Needed: 6,000 wheels a year for a small indoor robot that turns by skidding. Each sits directly on a gearmotor's shaft and carries a separate rubber tyre.

Distances are outward from the body's flat side.

- Shaft: 4 mm, D-shaped, 3.5 mm over the flat, tip at 10 mm. The flat runs back 8.5 mm from the tip.
- Round the shaft, a 7 mm boss ends at 0.5 mm. Two screw heads, 5.7 mm across and 8.5 mm off the axis, end at 1.65 mm.
- Tyre: middle at 17 mm, 13.5 mm wide, made for an 89 mm seat. It has an inner rib 6.8 mm wide and 1.8 mm high, to be squeezed by about 12%.
- Nothing beyond 24.5 mm.
- Load 24 N standing, 7 N sideways at the floor when turning, 0.45 N m peak torque either way.
- The wheel must find its own position along the shaft, and come off with a hand key.
- Low mass matters.

At 6,000 a year a die is worth its cost, and A380 aluminium holds threads and a fitted bore without an insert. The casting has 4° of draft, and the rim and bore are turned.

The rim is 89 mm across, 76 mm inside and 15 mm wide. Its groove, 6 mm wide and 2.5 mm deep, squeezes the tyre's rib from the sides and leaves room below it. A 3.6 mm web stands in the middle of the rim; five 19.5 mm holes take about 15 g out of it.

The hub, 14 mm across, reaches 7 mm inward past the rim. It ends 2.5 mm from the body, 0.85 mm clear of the screw heads. Its two M3 set screws thus lie outside the rim, where a key reaches them through the 9.5 mm gap to the body. One bears on the shaft's flat and carries torque both ways; the other stands 120° round.

The 4 H7 bore is 7.5 mm deep and ends at a 3.5 mm step. The shaft's tip stops there, which places the wheel.

The model, in OpenSCAD:

```openscad
// Wheel. The rim's inner face lies on z = 0; +z points away from the body.

$fn = 180;
eps = 0.01;

OVERALL_W = 182;
BODY_W = 133;
SHEET = 2;
EDGE_BREAK = 0.3;
M3 = 3;
WHEEL_W = 15;
RIM_D = 89;
RIM_BORE_D = 76;
RIM_CHAMFER = 0.4;
WEB_T = 3.6;
WEB_FILLET = 1.5;
RECESS = (WHEEL_W - WEB_T) / 2;
DRAFT = 4;
WEB_HOLES = 5;
WEB_HOLE_D = 19.5;
WEB_PCD = 48;
BOSS_D = 17;
BOSS_TOP = 14;
BOSS_EDGE_R = 0.5;
HUB_D = 14;  // inner hub
HUB_L = 7;
BORE_D = 4;
BORE_SINK_D = 7;
BORE_LEAD = EDGE_BREAK;
STOP_BORE_D = 3.5;  // the bore narrows to a step, which the shaft's tip stops on
MOUTH_DEPTH = 5;
SET_SCREW_Z = -HUB_L / 2;
SET_SCREW_ANGLES = [0, 120];  // the first bears on the shaft's flat
GROOVE_W = 6;  // keeps the tyre on
GROOVE_DEPTH = 2.5;
WHEEL_Y = OVERALL_W / 2 - WHEEL_W;  // inner face of the rim
MOTOR_Y = BODY_W / 2 - SHEET;  // gearbox face
BUSH_PROUD = 2.5;
SHAFT_L = 9.5;
BORE_DEPTH = MOTOR_Y + BUSH_PROUD + SHAFT_L - WHEEL_Y + HUB_L;  // of the shaft in the wheel's hub

// Half section of the wheel, without bore and groove
module wheel_section() {
    lean = tan(DRAFT);
    mouth = RIM_BORE_D / 2;
    root = mouth - RECESS * lean;
    rim = RIM_D / 2;
    inner = RECESS;
    outer = RECESS + WEB_T;
    c = RIM_CHAMFER;
    cx = c * sin(DRAFT);  // chamfer leg along the drafted wall
    cz = c * cos(DRAFT);
    edge_x = BOSS_D / 2 - BOSS_EDGE_R * (1 - sin(DRAFT)) / cos(DRAFT);
    steps = 8;
    boss_edge = [for (i = [0:steps])
        let (a = DRAFT + (90 - DRAFT) * i / steps)
        [edge_x + BOSS_EDGE_R * cos(a), BOSS_TOP - BOSS_EDGE_R + BOSS_EDGE_R * sin(a)]];

    // fillets where the web meets the rim, the hub and the boss
    offset(r = -WEB_FILLET, $fn = 48) offset(delta = WEB_FILLET)
        polygon(concat(
            [
                [0, -HUB_L],
                [HUB_D / 2, -HUB_L],
                [HUB_D / 2 + (HUB_L + inner) * lean, inner],
                [root, inner],
                [mouth - cx, cz],
                [mouth + c, 0],
                [rim - c, 0],
                [rim, c],
                [rim, WHEEL_W - c],
                [rim - c, WHEEL_W],
                [mouth + c, WHEEL_W],
                [mouth - cx, WHEEL_W - cz],
                [root, outer],
                [BOSS_D / 2 + (BOSS_TOP - outer) * lean, outer]
            ],
            boss_edge,
            [[0, BOSS_TOP]]
        ));
}

// Half section of the stepped bore, H7 for the 4 mm motor shaft
module bore_section() {
    polygon([
        [-1, -HUB_L - eps],
        [BORE_D / 2 + BORE_LEAD + eps, -HUB_L - eps],
        [BORE_D / 2, -HUB_L + BORE_LEAD],
        [BORE_D / 2, -HUB_L + BORE_DEPTH],
        [STOP_BORE_D / 2, -HUB_L + BORE_DEPTH],
        [STOP_BORE_D / 2, BOSS_TOP - MOUTH_DEPTH],
        [BORE_D / 2, BOSS_TOP - MOUTH_DEPTH],
        [BORE_D / 2, BOSS_TOP - (BORE_SINK_D - BORE_D) / 2],
        [BORE_SINK_D / 2 + eps, BOSS_TOP + eps],
        [-1, BOSS_TOP + eps]
    ]);
}

module wheel() {
    difference() {
        rotate_extrude()
            difference() {
                wheel_section();
                translate([RIM_D / 2, WHEEL_W / 2])  // tyre groove
                    square([2 * GROOVE_DEPTH, GROOVE_W], center = true);
                bore_section();
            }
        for (i = [0:WEB_HOLES - 1])
            rotate([0, 0, i * 360 / WEB_HOLES])
                translate([WEB_PCD / 2, 0, RECESS - eps])
                    cylinder(d = WEB_HOLE_D, h = WEB_T + 2 * eps);
        for (angle = SET_SCREW_ANGLES)  // M3
            rotate([0, 0, angle])
                translate([0, 0, SET_SCREW_Z])
                    rotate([0, 90, 0])
                        cylinder(d = M3, h = HUB_D);
    }
}

wheel();
```
